A wafer robot of about 30 kg hangs from this piece in a machine's deck. The deck has a 268 mm opening, three M8 threads on a 280 mm circle, at 30°, 150° and 270°, and two 6 mm dowels on 294 mm, at 24° and 204° (from +x, anticlockwise from above); the robot must be levelled there on shims.

With the column's axis as origin, two uprights below offer M8 threads at x = ±100.5, y = ±14 mm, and 6 mm dowels at x = ±100.5, y = 0 that stand 4 mm proud. The upright at −x must be free to shift 0.5 mm either way along x before it is tightened. A 100 mm column rises through the middle, with a loose seal ring 106 mm across and 2.8 mm thick round it; a cover ring, spigoted 107 mm by 1 mm, holds that down with four M3 on 114 mm. The arm sweeps 18 mm above the deck and tips the robot with up to 19 N m, carrying 3 kg. Yearly need: 300.

The piece is a flat ring, 320 mm across and 8 mm thick, laser-cut from 6061 plate and milled from both sides.

The ring stands on a shim at each deck screw, not on the deck's edge. At rest one shim carries at most 33 × 9.81 / 3 + 2 × 19,000 / (3 × 140) = 198 N, and the one at 270° lies 140 mm from the line through the uprights. On a strip 60 mm wide at each upright that is 198 × 140 / (2 × 640) = 22 MPa, where 6061-T6 yields at 240 MPa or more.

The uprights' M8 heads sink 4 mm, which leaves 4 mm under them and keeps them 6 mm below the arm. The deck's M8 heads are not sunk: cap heads, 8 mm high, would pass only 2 mm below the arm, so these must be button heads without washers, 4.4 mm high, which leaves 5.6 mm. The column's bore is 102 mm. A seat 107 mm wide and 4 mm deep takes the seal, and with the cover's spigot in it the seal has 0.2 mm to float.

One upright's dowel has a round hole and the other a slot with 1 mm of travel along x. An M8 thread on a 306 mm circle beside each deck hole takes a jacking screw, which lifts the ring for its shim.

The deck's dowel at 204° has a 6.1 mm hole, and the one at 24° a slot 6.1 mm wide, with 1 mm of travel toward the first. Two round holes of 6.00 mm would leave no play for 6 mm dowels, for an error in their 294 mm spacing or for the tilt of levelling; 0.1 mm of play in a hole 8 mm deep lets the ring tilt by 0.7°.

The model, in build123d:

```python
"""Flange."""

import math
from build123d import *

CLEAR = {3: 3.4, 4: 4.5, 5: 5.5, 8: 9}
SUNK = {3: 6, 4: 8, 5: 10, 8: 14}  # counterbores
PIN_FIT = 0.02  # a pin's hole is reamed so much under to grip it, or over to let it slip in
EDGE = 0.5  # lead-in chamfer
HALF = 112
FLANGE_D = 320
FLANGE_T = 8
DECK_PCD, LEVEL_PCD, DECK_AT = 280, 306, 270  # M8 into the deck; the thread beside each only lifts the flange onto its shim, and is slackened before the M8 is tightened
DECK_PIN_PCD, DECK_PIN_AT, DECK_PIN_PLAY = 294, 204, 0.1  # the play lets the ring tilt on its shims
CAP_SUNK = 4
RING_PCD = 114
RING_BORE = 102
SEAL_SEAT = 107
SEAL_DEPTH = 4
COVER_T = 1.5
INSIDE = HALF - COVER_T
UPRIGHT_T = 20
UPRIGHT_BOLTS = 28
UPRIGHT_X = INSIDE - UPRIGHT_T / 2
DOWEL = 6
DOWEL_OUT = 4
DOWEL_FLOAT = 1
UP = (Align.CENTER, Align.CENTER, Align.MIN)


def polar(radius, angle):
    return radius * math.cos(math.radians(angle)), radius * math.sin(math.radians(angle))


def circle_of(diameter, count, start=0):
    return [polar(diameter / 2, start + k * 360 / count) for k in range(count)]


def above(points, z):
    return [Pos(x, y, z) for x, y in points]


def below(points, z):
    return [Pos(x, y, z) * Rot(180, 0, 0) for x, y in points]


def lift(z):
    return Pos(0, 0, z)


def broken(section):
    """Radius and height of each corner of a turned section, given as (diameter, height) or (diameter, height, chamfer)."""
    points = [Vector(p[0] / 2, p[1]) for p in section]
    corners = []
    for k, (point, given) in enumerate(zip(points, section)):
        beside = (points[k - 1], points[(k + 1) % len(points)])
        corners += [point + (other - point).normalized() * given[2] for other in beside] if len(given) > 2 else [point]
    return [(p.X, p.Y) for p in corners]


def half_section(section):
    return Face(Wire.make_polygon([(r, 0, z) for r, z in broken(section)]))


def drill(places, d, depth, bore=None, cone=0, tip=0):
    """Holes, plain or with a counterbore (diameter, depth) or a 90 degree countersink."""
    mouth = [(bore[0], 0), (bore[0], -bore[1]), (d, -bore[1])] if bore else [(cone, 0), (d, (d - cone) / 2)] if cone else [(d, 0)]
    with Locations(*places):
        add(Solid.revolve(half_section([(0, 0), *mouth, (d, -depth), (0, -depth - tip)]), 360, Axis.Z), mode=Mode.SUBTRACT)


def counterbore(places, thread, depth, sunk):
    drill(places, CLEAR[thread], depth, bore=(SUNK[thread], sunk))


UPRIGHT_HOLES = [(x, y) for x in (UPRIGHT_X, -UPRIGHT_X) for y in (-UPRIGHT_BOLTS / 2, UPRIGHT_BOLTS / 2)]
UPRIGHT_DOWELS = [(UPRIGHT_X, 0), (-UPRIGHT_X, 0)]
DECK_DOWELS = circle_of(DECK_PIN_PCD, 2, DECK_PIN_AT)


def dowel_slot(place=UPRIGHT_DOWELS[1], d=DOWEL, play=PIN_FIT, angle=0):
    """It holds its dowel across, and lets it float along x, or at an angle to it."""
    with BuildSketch() as plan:
        with Locations(place):
            SlotCenterToCenter(DOWEL_FLOAT, d + play, angle)
    return plan.sketch


with BuildPart() as flange:
    Cylinder(FLANGE_D / 2, FLANGE_T, align=UP)
    chamfer(flange.edges().filter_by(GeomType.CIRCLE), EDGE)
    drill([lift(FLANGE_T)], RING_BORE, FLANGE_T, bore=(SEAL_SEAT, SEAL_DEPTH))
    drill(above(circle_of(RING_PCD, 4, 45), FLANGE_T), 3, FLANGE_T)
    counterbore(above(UPRIGHT_HOLES, FLANGE_T), 8, FLANGE_T, CAP_SUNK)
    drill(below(UPRIGHT_DOWELS[:1], 0), DOWEL + PIN_FIT, DOWEL_OUT + 1)
    extrude(dowel_slot(), DOWEL_OUT + 1, mode=Mode.SUBTRACT)
    drill(above(circle_of(DECK_PCD, 3, DECK_AT), FLANGE_T), CLEAR[8], FLANGE_T)
    drill(above(circle_of(LEVEL_PCD, 3, DECK_AT), FLANGE_T), 8, FLANGE_T)
    drill(above(DECK_DOWELS[:1], FLANGE_T), DOWEL + DECK_PIN_PLAY, FLANGE_T)
    extrude(dowel_slot(DECK_DOWELS[1], play=DECK_PIN_PLAY, angle=DECK_PIN_AT), FLANGE_T, mode=Mode.SUBTRACT)

result = flange.part
```
